- Carries the charging current, 25.5 V at 2 A, from a dock's sprung prong into the nose of a robotic mower.
- Datum: the front plane that the prong touches, and the top face of the plastic holder.
- The holder has an upright pocket for it, 12.4 mm wide at its floor, a little wider above, and 13.5 mm deep from its top face. From the pocket a recess for the leg, 12.4 mm wide and 0.8 mm deep, runs back across the top face. In it a 2.4 mm locating pin stands 4.6 mm behind the front plane, level with the top face. The chassis flange lies on that face. The edge between pocket and recess has a 0.7 mm chamfer, which leaves room for the inside of a bend.
- Behind the holder it passes through a slot, 7.0 x 1.2 mm, in the chassis wall. The wall lies 10.2 to 13.7 mm behind the front plane, and the slot's upper edge is level with the holder's top.
- Inside, a standard 6.3 x 0.8 mm push-on receptacle goes onto it. Up to 3 mm of sealant lies against the wall there.
- Rain, dew and grass sap reach the front.
- 40,000 a year.

The receptacle fixes one end: a 6.3 x 0.8 mm tab. So I make the whole piece from 0.8 mm strip and bend it once. Brass C260 takes the bend, with a 0.8 mm inside radius, and nickel plating protects the face from sap and dew. At 40,000 a year it is stamped.

The face is 12 mm wide, which leaves 0.2 mm on each side at the pocket's floor, and it hangs 12.4 mm below the top leg. A 2.6 mm hole drops over the locating pin, so a prong can't push the contact back.

The leg narrows to the tab 8.6 mm behind the face, before the wall. The tab ends at 25 mm. That leaves 11.3 mm inside the wall, or 8.3 mm beyond the sealant, for the receptacle. The tab's section is 5 mm², and 3.6 mm² at its latch hole, so 2 A is at most 0.56 A/mm².

On a square end the receptacle can catch on its way on, and without a latch hole it holds by friction alone. So the end's corners are chamfered by 0.7 mm and the end edges of both faces by 0.2 mm, and a 1.8 mm hole, 4.5 mm from the end, takes the receptacle's latch.

CAD program (CadQuery, mm):

```python
"""Charge contact. The top leg lies on z = 0 and runs to +x, where it ends in a 6.3 x 0.8 quick-connect tab; the face hangs at x = 0. The holder's top face is at z = 0.8, level with the top of the leg."""

import cadquery as cq

CONTACT_W = 12
CONTACT_T = 0.8
TAB_W = 6.3
CONTACT, CONTACT_PIN, CONTACT_PIN_AT = (12.4, 8.6, 25), 2.4, 4.6  # depth of the face, start and end of the tab
TAB_LEAD_IN, TAB_LATCH = (0.7, 0.2), (1.8, 4.5)  # chamfers of the end's corners and of its faces; the latch hole and its distance from the end
SHOULDER_R = 0.5

t, (high, shoulder, end) = CONTACT_T, CONTACT
(corner, bevel), (latch, latch_at) = TAB_LEAD_IN, TAB_LATCH

# the bent strip, seen from the side
contact = (
    cq.Workplane("XZ")
    .moveTo(0, -high)
    .lineTo(t, -high)
    .lineTo(t, -t)
    .tangentArcPoint((2 * t, 0), relative=False)
    .lineTo(end - bevel, 0)
    .lineTo(end, bevel)
    .lineTo(end, t - bevel)
    .lineTo(end - bevel, t)
    .lineTo(2 * t, t)
    .tangentArcPoint((0, -t), relative=False)
    .close()
    .extrude(CONTACT_W / 2, both=True)
)

# the waste beside the tab, with the lead-in at its end
waste = (
    cq.Workplane("XY", origin=(0, 0, -1))
    .moveTo(shoulder, CONTACT_W)
    .lineTo(shoulder, TAB_W / 2 + SHOULDER_R)
    .tangentArcPoint((shoulder + SHOULDER_R, TAB_W / 2), relative=False)
    .lineTo(end - corner, TAB_W / 2)
    .lineTo(end + 1, TAB_W / 2 - corner - 1)
    .lineTo(end + 1, CONTACT_W)
    .close()
    .extrude(3)
)
contact = contact.cut(waste).cut(waste.mirror("XZ"))

# the pin and latch holes
pin_hole = cq.Workplane("XY", origin=(CONTACT_PIN_AT, 0, -1)).circle((CONTACT_PIN + 0.2) / 2).extrude(3)
latch_hole = cq.Workplane("XY", origin=(end - latch_at, 0, -1)).circle(latch / 2).extrude(3)

result = contact.cut(pin_hole).cut(latch_hole)
```
